A quadcopter's battery deck hangs on four slender posts and would sway fore and aft. This piece braces one flank.

1. It stands between two horizontal plates whose facing sides are 93 mm apart. Datum: the middle of that gap, midway between two posts.
2. The posts are 8 mm in diameter, at x = ±52, in the piece's own plane.
3. Both horizontal plates are 2 mm thick. Each has two slots, 19 x 2.2 mm with round ends, at x = ±30.
4. About 36 N of battery, arm and payload hangs below. Take the same force fore and aft, shared by two braces: 18 N each.
5. Electronic modules are taped to the outer face: one of 46 x 26 mm on one flank, two of 42 x 50 mm on the other.
6. It goes in with the lower plate, without screws of its own.
7. Six a year.

A thin sheet is stiff in its own plane, which is the direction to be braced. I rout it from 2 mm phenolic laminate, which enters the 2.2 mm slots and gives the modules a flat face.

The body is routed at 96.1 x 93.1 mm, 0.1 mm more each way than the space between the posts and the plates. Its edges are then filed until it just slides between the posts and is no taller than they are. Sway therefore closes the gaps almost at once, and the sheet works as a shear web.

Routing holds about ±0.1 mm, and this fit is finer. A body routed to slide straight in, at 95.9 x 92.96 mm, can come out 0.06 mm taller than the 93 mm gap and keep the lower plate off its posts, or jam between them. This one comes out no smaller than 96 x 93 mm, so filing can always bring it to fit.

Two tabs at the top and two at the bottom, 14 mm wide, hold it in place. They end 0.2 mm below the plates' far faces, so nothing stands proud. Radii of 1 mm at the tabs' roots suit a 2 mm cutter.

A 30 x 8 mm slot lies near the lower edge. Across it, 66 x 2 mm of laminate remains, and 18 N gives 0.14 MPa. Stiffness and fit set this part, not strength.

The model, in CadQuery:

```python
"""Side plate."""

import cadquery as cq

PLATE_T = 2
POST_D = 8
POST_L = 93
POSTS = [(x, y) for x in (-52, 52) for y in (-41, 41)]
TAB_W = 14
TAB_AT = 30
FILING = 0.05  # stock on each edge of the body, filed to fit posts and plates


def make_side_plate():
    """A shear web between two posts; its tabs stand in the plates above and below. y is up; one face lies at z = 0, so the posts' plane is z = 1."""
    half, high, tip = POSTS[-1][0] - POST_D / 2 + FILING, POST_L / 2 + FILING, POST_L / 2 + PLATE_T - 0.2
    tabs = (
        cq.Workplane("XY")
        .pushPoints([(TAB_AT, 0), (-TAB_AT, 0)])
        .rect(TAB_W, 2 * tip)
        .extrude(PLATE_T)
    )
    return (
        cq.Workplane("XY")
        .rect(2 * half, 2 * high)
        .extrude(PLATE_T)
        .union(tabs)
        # corners of the body
        .edges("|Z")
        .edges("<X or >X")
        .fillet(2)
        # roots of the tabs
        .edges("|Z")
        .filter(lambda e: abs(e.Center().x) < TAB_AT + TAB_W and abs(abs(e.Center().y) - high) < 0.01)
        .fillet(1)
        # tips of the tabs
        .edges("|Z")
        .edges("<Y or >Y")
        .fillet(0.5)
        .cut(cq.Workplane("XY").center(0, -33).slot2D(30, 8).extrude(PLATE_T))
    )


result = make_side_plate()
```
